We need the top layer of a brazed, water-cooled plate. It closes the water passages and carries a 2.3 kg power supply that gives off 300 W.

Datum: x from the centreline, y from the case's front, in mm. The layer below covers x ±85, y 32 to 400, with its rear left corner cut off 35 by 35 for a cable. Its water passages are 17 wide, centred on x ±19 and ±57, at 6 bar. Their front turns are centred on y 72, the inner pair's rear turn on y 332. The outer pair stay apart: at y 360 the right one crosses to x −16 and ends at the water's inlet (−16, 387), the left one bends to the outlet (−42, 387). Two 5 mm pins stand 3 mm out of it at (0, 45) and (70, 385).

From above come M4 screws, reaching up to 5.5 mm in: supply (−76 and 38; 53 and 337), line filter (71; 209.5 and 270.5), earth wires (16, 388), (−76, 350), (79, 345), (55, 42). The supply needs a flat seat. Transport shock is 5 g. Yearly need: 600. The water is inhibited.

Thread length settles the thickness. The M4 screws reach 5.5 mm in, so 6 mm of 6061 holds them fully, nearly eight turns. Each supply screw carries only 2.3 × 9.81 × 5 / 4 = 28 N in a shock.

The same 6 mm is ample for the water: 0.6 × 17² / (2 × 6²) = 2.4 MPa across a passage. Heat hardly notices it either. Spread over the supply's base, 300 W costs well under 1 K.

The outline follows the layer below, 170 x 368 mm with the cut corner, so the braze holds right to the edge and the cable stays free. Two 5.1 mm holes drop over the pins and keep the layers in line in the furnace.

Brazing softens 6061, so the stack is solution-treated, quenched and aged afterwards. Only then is the seat skimmed flat and the ten M4 holes drilled and tapped. Nickel then keeps the seat and the earth contacts from oxidising. The wetted face, shut in by then, relies on the inhibitor in the water.

The part in CadQuery (millimetres):

```python
"""Supply plate."""

import cadquery as cq


def grid(at, dx, dy):
    return sorted({(at[0] + i * dx / 2, at[1] + j * dy / 2) for i in (-1, 1) for j in (-1, 1)})


L = 432
PLATE_W = 170
PLATE_L = 368
PLATE_T = 6
PLATE_CORNER = 35
PIN_HOLE = 5.1
STACK_PINS = [(0, 45), (70, 385)]
SUPPLY = (-19, 195)
SUPPLY_HOLES = (114, 284)
LINE_FILTER = (71, 240)
LINE_FILTER_HOLES = 61
EARTH_POINTS = [(16, 388), (-76, 350), (79, 345), (55, 42)]  # one screw each for inlet, case, line filter and supply
DECK_TAPS = grid(SUPPLY, *SUPPLY_HOLES) + grid(LINE_FILTER, 0, LINE_FILTER_HOLES) + EARTH_POINTS


def plate_blank(t):
    """Two pins set the three layers to each other for brazing. The cut corner clears a wire way."""
    return (
        cq.Workplane("XY", origin=(0, L / 2, 0))
        .box(PLATE_W, PLATE_L, t, centered=(True, True, False))
        .edges("|Z and (>X or <Y)")
        .fillet(3)
        .edges("|Z and <X and >Y")
        .chamfer(PLATE_CORNER)
        .faces(">Z")
        .workplane(origin=(0, 0, 0))
        .pushPoints(STACK_PINS)
        .hole(PIN_HOLE)
    )


result = (
    plate_blank(PLATE_T)
    .faces(">Z")
    .workplane(origin=(0, 0, 0))
    .pushPoints(DECK_TAPS)
    .hole(4)
)
```
